Two wheels carry the ends of an awning's front bar down its side guides, outdoors and without upkeep, at about 70 mm/s; 8,000 are needed a year. Depths run into the track from the guide's front face: two lips, 31 mm apart (30.8 mm at the least), lie from 0 to 2.5 mm, the space behind them is at least 37.5 mm wide, and rivet heads stand up from the floor to 8.8 mm, while the bar's end cap stands 2.5 mm in front of the face. The wheel turns on a 9.7 mm steel journal, whose 14 mm head lies from 3.4 to 5.4 mm, it must not come out between the lips, and it bears up to 75 N sideways, at times from a 5 mm locking pin across the track behind the lips.

The wheel has to roll on the lips and also hook behind them, so it has a tread and a flange. It is moulded in acetal, which runs dry on steel and aluminium.

The tread is 30 mm across, smaller than the gap, so it touches one lip at a time and rolls. It is 5.5 mm wide and covers the whole depth of the lips. Its face ends 0.4 mm from the bar's cap. The flange is 36 mm across and 2 mm thick, 0.9 mm behind the lips. It laps each by 2.5 mm when centred, and still by 2 mm when the tread lies against the other lip. It clears the castings' walls and the rivet heads, and gives the locking pin an edge to bear on.

The journal's head sinks flush into a 15 mm recess. The bore is 10 mm, for 0.3 mm of play. A ring-shaped hollow between hub and tread keeps the rim at 2.5 mm. The mould parts at the flange, so the tread has no seam.

The part in CadQuery (millimetres):

```python
"""Slider wheel. Its tread rolls between the lips, its flange runs behind them.

Z is the wheel's axis and points out of the track; the guide's front face is at z = 25, so a depth d lies at z = 25 - d.
"""

import cadquery as cq

PLASTIC_WALL = 2.5
WHEEL_Z, WHEEL_FLANGE_D, WHEEL_FLANGE_T, WHEEL_D, WHEEL_W = 19.6, 36, 2, 30, 7.5
STEM_HEAD_D = 14
JOURNAL_D = 10

seat, top = WHEEL_Z + WHEEL_FLANGE_T, WHEEL_Z + WHEEL_W
hole, recess, tread = JOURNAL_D / 2, STEM_HEAD_D / 2 + 0.5, WHEEL_D / 2
wheel = (
    cq.Workplane("XZ")
    .polyline([
        (hole, seat), (recess, seat), (recess + 0.1, WHEEL_Z),
        (WHEEL_FLANGE_D / 2, WHEEL_Z), (WHEEL_FLANGE_D / 2, seat),
        (tread, seat), (tread - 0.1, top),
        (tread - PLASTIC_WALL, top), (tread - PLASTIC_WALL - 0.2, seat + 1.5),
        (hole + 3.7, seat + 1.5), (hole + 3, top), (hole + 0.05, top),
    ])
    .close()
    .revolve(360, (0, 0, 0), (0, 1, 0))
)

result = wheel
```
